The rear cover of a 66 mm joint drive holds the driver board. In arm joints it also carries a support bearing. One cover must serve every use: 12 per robot, 120 a year. Depths are from the motor housing's rear face.

- Motor housing: 50.05 mm bore; four M3 screws on a 58 mm circle, from 45°, come through from behind.
- Board: 47.6 mm across, from depth 0 to 1.6; three M2 screws on 42.6 mm, from 90°. Its sockets and solder joints, within 34 mm, are worked on from behind after assembly.
- Bearing: 40 × 52 × 7 mm, depth 6 to 13, slid on by hand. Load 1.7 kN radial when an arm falls onto its stop.
- Elsewhere a cap lies flat at depth 5.5, held by two M3 screws on 56 mm at 90° and 270°; its bore is 44 mm for the first 1 mm, then 40.5 mm to depth 16.4.
- Toward 180°, two 5 mm cables leave at depth 10. With the bearing fitted, three cores up to 2.4 mm pass beneath it, side by side.

The brief asks for a board holder and a bearing journal on one axis, so I turn the cover from 6061.

A 50 mm spigot, 1.5 mm long, centres it. The board lies in a 48 mm recess against a ledge. Behind it a 36 mm well stays open, so the motor leads can be soldered and the cables plugged in with the cover in place.

The well's wall is also the journal: 39.98 mm outside, 7 mm long and 2 mm thick. The 0.02 mm of play lets the bearing slide on. The cable slot splits the journal, so when the bearing's ring presses on the slot's side only 40 - 14 = 26 mm of its width bears: 1,700 / (26 × 7) = 9.3 MPa. That is the pressure alone; the wall beside the slot also bends. As a free strip it sees 9.3 × 7 × 3.5 / (2² / 6) = about 340 MPa at its root, and 6061-T6 yields near 275 MPa. The wall further round props it, but I can't count on how much, so 6061 isn't shown to carry the load. The material must change to 7075-T6, which yields above 450 MPa, and a first cover must be pressed with 1.7 kN, through a bearing's ring and on the slot's side, before the rest are made. A 43 mm shoulder, 0.5 mm high, keeps the bearing off the flange.

The M3 heads sink 3.5 mm into the 5.5 mm flange, so the cap can lie flat; 2 mm remains under them.

A 14 mm wide slot runs from the well to the outside, down to the board's ledge. It passes the cables at depth 10, and the cores below the bearing.

CAD program (CadQuery, mm):

```python
"""Small cover. The motor housing's rear face is z = -50, and depths from it run toward -z."""

import cadquery as cq

M3_CLEAR, M3_BORE = 3.4, 6
LEAD = 0.5  # lead-in chamfer of seats and spigots
SLIP = 0.04  # taken off a spigot that is pushed in by hand
SEAT_PLAY = 0.02  # taken off a journal on which a bearing's ring slides for service
PCB = 1.6
BEARINGS = {"6808": (40, 52, 7)}

# shoulders, elbows, hip yaw, ankles
od, end = 66, 50
board, back, cap, top, well = 50, 55.5, 40, 63, 36
board_d, board_screw, board_circle = 47.6, 2, 42.6
motor = (50, 14)
tie_circle, ties, tie_sunk = 58, 4, 3.5
trim_circle, trims = 56, 2

CABLE_NOTCH = 14

r, pilot, recess, ledge = (od - SLIP) / 2, motor[0] / 2, board_d / 2 + 0.2, board + PCB
well_r, spigot_end = well / 2, end - 1.5
seat, journal = top - BEARINGS["6808"][2], (cap - SEAT_PLAY) / 2

# half section in (radius, z)
cover = (
    cq.Workplane("XZ")
    .polyline([
        (pilot - 0.3, -spigot_end),
        (pilot, -spigot_end - 0.3),
        (pilot, -end),
        (r, -end),
        (r, -back + 0.3),
        (r - 0.3, -back),
        (cap / 2 + 1.5, -back),
        (cap / 2 + 1.5, -seat),
        (journal, -seat),
        (journal, -top + LEAD),
        (journal - LEAD, -top),
        (well_r + LEAD, -top),
        (well_r, -top + LEAD),
        (well_r, -ledge),
        (recess, -ledge),
        (recess, -spigot_end),
    ])
    .close()
    .revolve(360, (0, 0, 0), (0, 1, 0))
)

# tie screws, counterbored from the back
rear = cq.Workplane("XY", origin=(0, 0, -back))
cover = (
    cover.copyWorkplane(rear)
    .polarArray(tie_circle / 2, 180 / ties, 360, ties)
    .circle(M3_CLEAR / 2)
    .cutBlind(back - end)
)
cover = (
    cover.copyWorkplane(rear)
    .polarArray(tie_circle / 2, 180 / ties, 360, ties)
    .circle(M3_BORE / 2)
    .cutBlind(tie_sunk)
)

# threads at their major diameter
cover = (
    cover.copyWorkplane(rear)
    .polarArray(trim_circle / 2, 90, 360, trims)
    .circle(3 / 2)
    .cutBlind(back - end)
)
cover = (
    cover.copyWorkplane(cq.Workplane("XY", origin=(0, 0, -ledge)))
    .polarArray(board_circle / 2, 90, 360, 3)
    .circle(board_screw / 2)
    .cutBlind(-(top - ledge))
)

# cable notch
notch = cq.Workplane("XY").box(od, CABLE_NOTCH, top).translate((-od / 2, 0, -ledge - top / 2))
cover = cover.cut(notch)

result = cover
```
